- Rear half of a hoist's hook block: passes the hook's load to the chain's idler.
- Datum: the idler's axis, and the joint plane through the chain's middle.
- Front half: flat joint face, with 8.5 mm holes at (±43.5, −79) and (0, +52.5) mm.
- Idler: 80 mm diameter, 16 mm to each side of the joint. Chain 8 × 24, links 26.4 mm wide, leaves upward at ±39 mm; upright links sweep a 105 mm circle.
- Axle: 20 mm, fixed, reaching 24.9 mm from the joint. A grease nipple in its rear end must be reachable.
- Hook: 25 mm shank on a 42 × 11 mm thrust bearing, whose underside is 87 mm below the axis. Its 40 mm nut reaches up to −57 mm and turns.
- Load: 19.6 kN over both halves, 25% more in tests.
- Knocks against loads and floor; 3,000 a year.

This half carries 9.8 kN from the axle down to the hook's bearing. The axle sits in a 20 mm recess, about 8 mm of it in contact: 9,800 / (20 × 8) = 61 MPa. A 3 mm lip behind it stops the axle endways, and a 14 mm hole in the lip lets a grease gun reach the nipple.

A round boss of 32 mm radius leaves about 11 mm of steel round the thrust bearing and 11 mm under it. The axle pulls 20 mm from the joint and the hook only about 11 mm from it, so the halves tend to open at the bottom. The two lower M8 threads sit there, beside the bearing, and the third is at the top.

Knocks call for steel. Investment casting forms the idler's room, the cross-shaped chain ways and the 5.5 mm wall. Only the joint face, seats and holes are machined.

The model, in FreeCAD:

```python
"""Rear block half."""

import FreeCAD as App
import Part
from FreeCAD import Vector
from math import radians, sin, sqrt, tan

WAX_STOCK = 1
WIRE = 8
LINK_W = 26.4
CHAIN_R = 39
IDLER_D = 80
WHEEL_ROOM = 89
BLOCK_TOP, BLOCK_BOTTOM, BLOCK_HALF, BLOCK_FACE, BLOCK_FLANGE, IDLER_HALF = 68, -98, 56, 22, 9, 16
BLOCK_EARS, BLOCK_SCREW, SCREW_NOTCH, NOTCH_FLOOR, BLOCK_BOSS = [(-43.5, -79), (43.5, -79)], (0, 52.5), 15, 14, (32, -54)  # the boss's radius and top
THRUST_SEAT = -87
THRUST_BORE = 42.3
SHANK_BORE = 25.3
NUT_ROOM = -56.5


def outline(*corners):
    """A closed wire from corners (x, y) or (x, y, radius)."""
    points = [Vector(c[0], c[1], 0) for c in corners]
    bends = []
    for i, corner in enumerate(corners):
        p = points[i]
        if len(corner) == 2:
            bends.append((p, None, p))
            continue
        radius = corner[2]
        back = (points[i - 1] - p).normalize()
        ahead = (points[(i + 1) % len(points)] - p).normalize()
        half = back.getAngle(ahead) / 2
        reach = radius / tan(half)
        middle = p + (back + ahead).normalize() * (radius / sin(half) - radius)
        bends.append((p + back * reach, middle, p + ahead * reach))
    edges = []
    for i, (start, middle, end) in enumerate(bends):
        edges.append(Part.LineSegment(bends[i - 1][2], start).toShape())
        if middle is not None:
            edges.append(Part.Arc(start, middle, end).toShape())
    return Part.Wire(edges)


def both_sides(*corners):
    """An outline from its right half."""
    return outline(*corners, *[(-c[0], *c[1:]) for c in corners[::-1]])


def window(x0, x1, y0, y1, radius, inset=0):
    x0, x1, y0, y1, radius = x0 + inset, x1 - inset, y0 + inset, y1 - inset, radius - inset
    return outline((x0, y0, radius), (x1, y0, radius), (x1, y1, radius), (x0, y1, radius))


def cut_disc(d, flat, radius, inset=0):
    """A disc cut off straight at y = flat, with its corners rounded."""
    y = flat - radius
    x = sqrt((d / 2 - radius) ** 2 - y ** 2)
    r = radius - inset
    mid, up = Vector(x, y, 0), Vector(0, 1, 0)
    out = Vector(x, y, 0).normalize()
    top, bend, side = mid + up * r, mid + (up + out).normalize() * r, mid + out * r
    left_top, left_bend, left_side = [Vector(-p.x, p.y, 0) for p in (top, bend, side)]
    return Part.Wire([
        Part.LineSegment(left_top, top).toShape(),
        Part.Arc(top, bend, side).toShape(),
        Part.Arc(side, Vector(0, inset - d / 2, 0), left_side).toShape(),
        Part.Arc(left_side, left_bend, left_top).toShape(),
    ])


def round_end(solid, z, radius):
    """Rounds the edges that lie at height z."""
    return solid.makeFillet(radius, [e for e in solid.Edges if abs(e.CenterOfMass.z - z) < 0.001])


def pad(wire, height, radius):
    """A plate on the joint face with its top edges rounded."""
    return round_end(Part.Face(wire).extrude(Vector(0, 0, height)), height, radius)


def core(shape, sizes, start, end, radius, draft):
    """A drafted prism with a rounded end: a pocket of a casting."""
    inset = (end - start) * tan(radians(draft))
    wide = shape(*sizes).translated(Vector(0, 0, start))
    narrow = shape(*sizes, inset).translated(Vector(0, 0, end))
    return round_end(Part.makeLoft([wide, narrow], True, True), end, radius)


def upright(wire):
    """A face from a wire drawn as (x, z)."""
    return Part.Face(wire.rotated(Vector(0, 0, 0), Vector(1, 0, 0), 90))


def screw_notch():
    """The notch at the top screw, open toward the block's top. The front half, cast to the same shape, needs it for the screw's head."""
    top, half = BLOCK_FACE + 1, (SCREW_NOTCH + 1) / 2
    floor_half = half - (top - NOTCH_FLOOR) * tan(radians(2))
    end = upright(outline((0, NOTCH_FLOOR), (floor_half, NOTCH_FLOOR, 1), (half, top), (0, top)))
    end = end.revolve(Vector(0, 0, 0), Vector(0, 0, -1), 180)
    run = upright(both_sides((floor_half, NOTCH_FLOOR, 1), (half, top)))
    run = run.extrude(Vector(0, BLOCK_TOP + 5 - BLOCK_SCREW[1], 0))
    return end.fuse(run).removeSplitter().translated(Vector(*BLOCK_SCREW, 0))


joint, (boss, boss_top) = -WAX_STOCK, BLOCK_BOSS

flange = pad(both_sides((58, -90, 11), (45, -52, 40), (BLOCK_HALF, -18, 50), (BLOCK_HALF, BLOCK_TOP, 3)), BLOCK_FLANGE, 1.5)
body = pad(both_sides((22, -62), (22, -44, 8), (49, -26, 36), (49, BLOCK_TOP, 5)), BLOCK_FACE, 3)
bearing_boss = Part.Face(outline((0, BLOCK_BOTTOM), (boss, BLOCK_BOTTOM, 4), (boss, boss_top, 4), (0, boss_top)))
bearing_boss = bearing_boss.revolve(Vector(0, 0, 0), Vector(0, -1, 0), 180)
axle_boss = upright(outline((0, BLOCK_FACE), (27, BLOCK_FACE), (24, BLOCK_FACE + 3, 2), (14, BLOCK_FACE + 3, 1.5), (12, BLOCK_FACE + 6, 1.5), (0, BLOCK_FACE + 6)))
axle_boss = axle_boss.revolve(Vector(0, 0, 0), Vector(0, 0, 1), 360)

part = flange.fuse(body).removeSplitter()
part = part.fuse(bearing_boss).removeSplitter()
part = part.fuse(axle_boss).removeSplitter()

cutters = [screw_notch()]

# rooms for idler, chain and the hook's bearing
cutters.append(core(cut_disc, (WHEEL_ROOM + 1, IDLER_D / 2 + 1.5, 20), joint, IDLER_HALF + 0.5, 1.5, 0.5))
cutters.append(core(cut_disc, (2 * CHAIN_R + LINK_W + 3, 12, 3.5), joint, WIRE / 2 + 1, 1, 2))
for x in (-CHAIN_R, CHAIN_R):
    for half, depth in ((LINK_W / 2 + 1.3, WIRE / 2 + 1.2), (WIRE / 2 + 1.5, LINK_W / 2 + 1)):
        cutters.append(core(window, (x - half, x + half, 0, BLOCK_TOP + 5, 2), joint, depth, 1, 2))
cutters.append(Part.makeCylinder(THRUST_BORE / 2, NUT_ROOM - THRUST_SEAT, Vector(0, NUT_ROOM, 0), Vector(0, -1, 0)))
cutters.append(Part.makeCylinder(SHANK_BORE / 2, THRUST_SEAT - BLOCK_BOTTOM, Vector(0, THRUST_SEAT, 0), Vector(0, -1, 0)))

# axle seat and axle end
cutters.append(Part.makeCylinder(20 / 2, BLOCK_FACE + 3 - IDLER_HALF, Vector(0, 0, IDLER_HALF)))
cutters.append(Part.makeCylinder(14 / 2, 3, Vector(0, 0, BLOCK_FACE + 3)))

# ear screws and top screw
for x, y in BLOCK_EARS:
    cutters.append(Part.makeCylinder(8 / 2, BLOCK_FLANGE, Vector(x, y, 0)))
cutters.append(Part.makeCylinder(8 / 2, NOTCH_FLOOR, Vector(*BLOCK_SCREW, 0)))

for cutter in cutters:
    part = part.cut(cutter)

result = part.removeSplitter()
Part.show(result)
```
